The right hip of our walking toy has a screw in its centre that fixes the leg. We need a gold trim piece over it that looks like a machine joint, with a hose running down towards the knee. It must stay on in a child's hands, yet come off and go back for service.

Take the hip axis as datum, x towards the tail and y up, with heights from the seat on the thigh.

- The seat is round, about 25 mm across, with a 5.6 mm screw hole in its centre. Beyond it the thigh's face lies 1 mm lower, and rounds off towards the thigh's edge.
- Two holes in the seat, at (2, 9) and (7, −6), are 5 mm long and open into the hollow thigh. They measure 2.61 mm at the inner end and 2.71 mm at the seat.
- A raised panel of the thigh lies across one side of the seat, up to 2.4 mm above it. Its corners are at (−20.2, −22.8), (−21.2, −15), (−10.4, 5), (1, −11.4), (−5, −25) and (−13.6, −24).

The leg swings as one piece, so nothing moves against this part. Quantity: 60,000 a year.

Holding firmly and coming off again decide the fixing, so there is no glue. Two pegs 5.5 mm long carry four small crush ribs each, 2.84 mm across, which bite into the holes and can be prised out. The pegs sit 15.8 mm apart and fix the angle as well.

The piece is injection moulded in ABS and sprayed gold through a mask, because paint on the pegs would spoil their fit.

- **Disc:** 24.4 mm across, which covers the screw hole and nearly fills the seat. It rises to 3.4 mm, with a hub at 3.9 mm.
- **Hose and fin** are moulded in one with it. The hose is 3.6 mm wide and 3 mm high, with three grooves as rings; the fin is 1.6 mm high. Beyond the seat the underside of both goes down and follows the thigh with a gap of 0.2 mm, which keeps fingernails out. A hose 2 mm high that stayed level with the seat would be too weak for a child's hands: it would hang 1 mm clear of the thigh and be only 1.2 mm thick at its rings, so at ABS's yield of about 40 MPa a pull of 3.6 N at its tip would bend it for good (40 × 3.6 × 1.2² / 6 = 35 N mm, over 9.7 mm). This one is 3 mm thick at its rings, which take over 20 N (40 × 3.5 × 3² / 6 = 210 N mm). At the disc's edge the seat keeps the hose from going down, and 2 mm high it would bend there at 5.2 N (draft included, 40 × 1.67 mm³ = 67 N mm, over 12.8 mm). Its 3 mm raise that pull to 13 N (40 × 4.02 mm³ = 161 N mm). The fin's outer corner is at (12.5, 12.5). At (15, 15.2) it would reach over the thigh's rounded edge, where a fingertip could get under it and prise the disc off. For service, a notch 3 mm wide and 0.8 mm high under the disc's edge, outside the peg at (2, 9), lets in a small screwdriver.
- **Relief:** the edge is cut back along the thigh's raised panel with a gap of at least 0.2 mm, so the disc lies flat on its seat.
- All ornament faces outwards, along the draw.

The part in build123d (millimetres):

```python
"""Hip disc right. The hip axis is at x = 10, y = 99. The left disc is built on its seat at z = 14.6 and then mirrored,
so this one's seat is at z = -14.6 and its ornament faces -z."""

import math
from build123d import *

EDGE_R = 0.8
DRAFT = 1.0
PIN_DRAFT = 0.6
GROOVE, GROOVE_DEEP = 0.7, 0.5  # panel lines
HIP = (10, 99)
THIGH_W, THIGH_ROUND = 13.6, (6, 6)
THIGH = [(-16.4, 84), (-5, 103.6, 40), (7.4, 116.4, 9), (24, 115, 10), (32.6, 102, 16), (27.8, 85, 14), (13, 71.5, 10), (-3.5, 63, 7), (-12.4, 71)]
MUSCLE = [(-10.2, 76.2, 2), (-11.2, 84, 8), (-0.4, 104, 4), (11, 87.6, 4), (5, 74, 2), (-3.6, 75, 2)]
HIP_R = 12.5
HIP_SEAT = 14.6
HIP_DISC_H, HIP_HUB_R, HIP_HUB_H, HIP_FIN = 3.4, 5.6, 3.9, [(16.4, 107.6), (22.5, 111.5, 0.5), (25.8, 102.6, 0.5), (20.4, 99.6)]
HOSE, HOSE_W, HOSE_RINGS = [(15.4, 89.6), (11.7, 81.4), (9.2, 76)], 3.6, [(13.2, 84.8), (11.9, 82), (10.6, 79.2)]
TRIM_PEG_D = 2.6
CRUSH, GRIP_L = 0.2, 5  # by which a peg's ribs exceed its nominal hole of 2.64; the length of a disc's socket
HIP_PEGS = [(HIP[0] + 2, HIP[1] + 9), (HIP[0] + 7, HIP[1] - 6)]
HIP_NOTCH, HIP_NOTCH_W, HIP_NOTCH_H = [(HIP[0] + 2.36, HIP[1] + 10.62), (HIP[0] + 2.8, HIP[1] + 12.6)], 3, 0.8  # for a screwdriver, outside the first peg


def polar(centre, radius, angle):
    return centre[0] + radius * math.cos(math.radians(angle)), centre[1] + radius * math.sin(math.radians(angle))


def slope(angle):
    return math.tan(math.radians(angle))


def corners(shape, z, depths, least=0.0):
    """The outline's corners at height z, each edge moved in by its depth: where each rounding starts, the sharp corner, and where it ends.
    Radii up to least are left off."""
    points = [Vector(*c[:2], z) for c in shape]
    hand = math.copysign(1, sum(a.X * b.Y - b.X * a.Y for a, b in zip(points, points[1:] + points[:1])))
    ways = [(b - a).normalized() for a, b in zip(points, points[1:] + points[:1])]
    turns = [ways[k - 1].cross(way).Z * hand for k, way in enumerate(ways)]
    moved = [p + (ways[k] * depths[k - 1] - ways[k - 1] * depths[k]) / turns[k] for k, p in enumerate(points)]
    lengths = [(b - a).length for a, b in zip(moved, moved[1:] + moved[:1])]
    result = []
    for k, p in enumerate(moved):
        radius, half = shape[k][2] if len(shape[k]) > 2 else EDGE_R, math.radians(ways[k - 1].get_angle(ways[k])) / 2
        radius = max(radius - math.copysign(1, turns[k]) * min(depths[k - 1], depths[k]), min(radius, 0.25)) if radius > least else 0
        reach = min(radius * math.tan(half), 0.48 * lengths[k - 1], 0.48 * lengths[k])
        result.append((p - ways[k - 1] * reach, p, p + ways[k] * reach, half))
    return result


def outline(ring):
    edges = []
    for (a, p, b, half), following in zip(ring, ring[1:] + ring[:1]):
        if a != b:
            edges.append(Edge.make_three_point_arc(a, p + (a + b - p * 2).normalized() * ((a - p).length * math.tan(half / 2)), b))
        edges.append(Edge.make_line(b, following[0]))
    return Wire(edges)


def band(*rings):
    """The faces between two rings of corners, or those that round over from the first of three to the last."""
    faces, weights = [], (1, 1) if len(rings) == 2 else (1, math.sqrt(0.5), 1)
    for k, (a, p, b, half) in enumerate(rings[0]):
        sides = [(ring[k][2], ring[(k + 1) % len(ring)][0]) for ring in rings]
        faces.append(Face(Wire.make_polygon([*sides[0], *sides[1][::-1]])) if len(rings) == 2 else Face.make_bezier_surface(sides, [(w, w) for w in weights]))
        if a != b:
            centres = [q + (u + v - q * 2).normalized() * ((u - q).length / math.sin(half)) for u, q, v, _ in (ring[k] for ring in rings)]
            if len(rings) == 2 and math.hypot(centres[0].X - centres[1].X, centres[0].Y - centres[1].Y) < 1e-7:
                faces.append(Face.revolve(Edge.make_line(a, rings[1][k][0]), 2 * math.degrees(half), Axis(centres[0], (p - a).cross(b - p).normalized())))
            else:
                faces.append(Face.make_bezier_surface([ring[k][:3] for ring in rings], [(w, w * math.cos(half), w) for w in weights]))
    return faces


def pad(shape, high, bevel=None, wall=0.0, base=0.0, draft=DRAFT, rounded=False, facets=()):
    """The outline raised from base to high with draft.
    bevel: (across, down) at the top edge; facets: planes through three points that slice the top; wall gives the room inside it."""
    shares, flush = [c[3] if len(c) > 3 else 1 for c in shape], [0] * len(shape)
    ring = lambda z, extra: corners(shape, z, [wall + abs(z - base) * slope(draft) + e for e in extra], wall + 0.3 if wall > 0 else 0)
    foot = ring(base, flush)
    if bevel is None or min(bevel) < 0.8 * wall:
        top = ring(high - wall, flush)
        sides = band(foot, top)
    elif rounded:
        knee, top = ring(high - bevel[1], flush), ring(high - wall, [(bevel[0] - wall) * max(s, 0.1) for s in shares])
        sides = band(foot, knee) + band(knee, ring(high - wall, flush), top)
    else:
        lean = lambda share: math.atan2(bevel[0] * share, bevel[1])
        knee = ring(high - bevel[1] - wall * math.tan(lean(1) / 2), flush)
        top = ring(high - wall, [max(bevel[0] * s + wall * (math.tan(math.pi / 4 - lean(s) / 2) - 1), 0) for s in shares])
        sides = band(foot, knee) + band(knee, top)
    solid = Solid(Shell([*sides, Face(outline(foot)), Face(outline(top))])).fix()
    for a, b, c in facets:
        normal = (Vector(b) - Vector(a)).cross(Vector(c) - Vector(a)).normalized()
        normal *= math.copysign(1, normal.Z)
        solid = solid.split(Plane(Vector(a) - normal * wall, z_dir=normal), Keep.BOTTOM)
    return solid


def turned(at, profile):
    """A profile of (radius, z) turned about z."""
    with BuildPart() as body:
        with BuildSketch(Plane.XZ) as section:
            Polygon(*profile, align=None)
        revolve(section.sketch, Axis.Z)
    return body.solid().translate((*at, 0))


def bore(at, d, low, high):
    return Solid.make_cylinder(d / 2, high - low, Plane((*at, low)))


def crush_peg(hole, length):
    """A peg along z, just tight in its hole, with four crush ribs and a lead-in."""
    ribs = pad([(*polar((0, 0), (hole + CRUSH) / 2, 90 * k), 0) for k in range(4)], length - 0.4, (0.2, 0.4), base=-0.5, draft=0)
    radius = hole / 2 + 0.02
    return turned((0, 0), [(0, -0.5), (radius, -0.5), (radius, length - 0.3), (radius - 0.3, length), (0, length)]).fuse(ribs)


def prism(shape, low, high):
    """The outline extruded without draft."""
    with BuildPart() as body:
        with BuildSketch(Plane.XY.offset(low)) as section:
            add(Face(outline(corners(shape, 0, [0] * len(shape)))))
        extrude(section.sketch, high - low, dir=(0, 0, 1))
    return body.solid()


def stroke(path, width=GROOVE):
    """The outline of a band along a line."""
    points = [Vector(*p) for p in path]
    ways = [(b - a).normalized() for a, b in zip(points, points[1:])]
    sides = [Vector(-(u + v).Y, (u + v).X) * (width / 2 / (1 + u.dot(v))) for u, v in zip(ways[:1] + ways, ways + ways[-1:])]
    return [(p.X, p.Y, 0) for p in [*(p + s for p, s in zip(points, sides)), *(p - s for p, s in zip(points[::-1], sides[::-1]))]]


def grooves(paths, face, width=GROOVE):
    """Panel lines in a flat face at that height."""
    return [prism(stroke(path, width), face - GROOVE_DEEP, face + 2) for path in paths]


def sector(at, inner, outer, start, end, low, high):
    """Part of a ring, from one angle to another."""
    face = Face(Wire.make_polygon([(inner, 0, low), (outer, 0, low), (outer, 0, high), (inner, 0, high)]))
    return Solid.revolve(face, end - start, Axis.Z).rotate(Axis.Z, start).translate((*at, 0))


def dial(at, radius, face, start=20):
    """The centre dimple and three curved slots that trim every hub."""
    return [bore(at, 0.55 * radius, face - GROOVE_DEEP, face + 1),
            *(sector(at, 0.6 * radius, 0.6 * radius + GROOVE, start + 120 * k, start + 120 * k + 65, face - GROOVE_DEEP, face + 1) for k in range(3))]


def gripping_pegs(places, seat):
    """Pegs that bite into their sockets, for a disc that is prised off to reach a screw."""
    return [crush_peg(TRIM_PEG_D + 0.04, GRIP_L + 0.5).mirror(Plane.XY).translate((*at, seat)) for at in places]


def beside(at, apart, angle):
    return [polar(at, apart, angle), polar(at, apart, angle + 180)]


def make_hip_disc_left():
    """With its fin, and the ribbed hose that runs down to the knee."""
    face, crown = HIP_SEAT + HIP_DISC_H, HIP_SEAT + HIP_HUB_H
    with BuildPart() as disc:
        add(pad(HIP_FIN, HIP_SEAT + 1.6, (0.6, 0.6), base=HIP_SEAT - 2.5))
        add(pad(stroke(HOSE, HOSE_W), HIP_SEAT + 3, (0.9, 0.9), base=HIP_SEAT - 2.5))
        add(pad(THIGH, THIGH_W, THIGH_ROUND, -0.2, rounded=True), mode=Mode.SUBTRACT)  # fin and hose follow the thigh with a gap
        add(bore(HIP, 2 * HIP_R + 0.6, 0, HIP_SEAT), mode=Mode.SUBTRACT)  # and clear its seat
        add(turned(HIP, [(0, HIP_SEAT), (HIP_R - 0.3, HIP_SEAT), (HIP_R - 0.45, HIP_SEAT + 2.2), (HIP_R - 2.8, face), (HIP_HUB_R, face), (HIP_HUB_R - 0.4, crown), (0, crown)]))
        add(pad(MUSCLE, 30, wall=-0.2, base=HIP_SEAT - 1, draft=-PIN_DRAFT), mode=Mode.SUBTRACT)
        add(prism(stroke(HIP_NOTCH, HIP_NOTCH_W), HIP_SEAT - 1, HIP_SEAT + HIP_NOTCH_H), mode=Mode.SUBTRACT)
        add(gripping_pegs(HIP_PEGS, HIP_SEAT))
        add([*dial(HIP, HIP_HUB_R - 1, crown, 60), *grooves([[polar(HIP, 6, a), polar(HIP, 11.4, a)] for a in (35, 55)], face),
             *grooves([beside(at, 2.4, 150) for at in HOSE_RINGS], HIP_SEAT + 2.7)], mode=Mode.SUBTRACT)
    return disc.part


part = make_hip_disc_left()

with BuildPart() as mirrored:
    add(part.mirror(Plane.XY))

result = mirrored.part
```
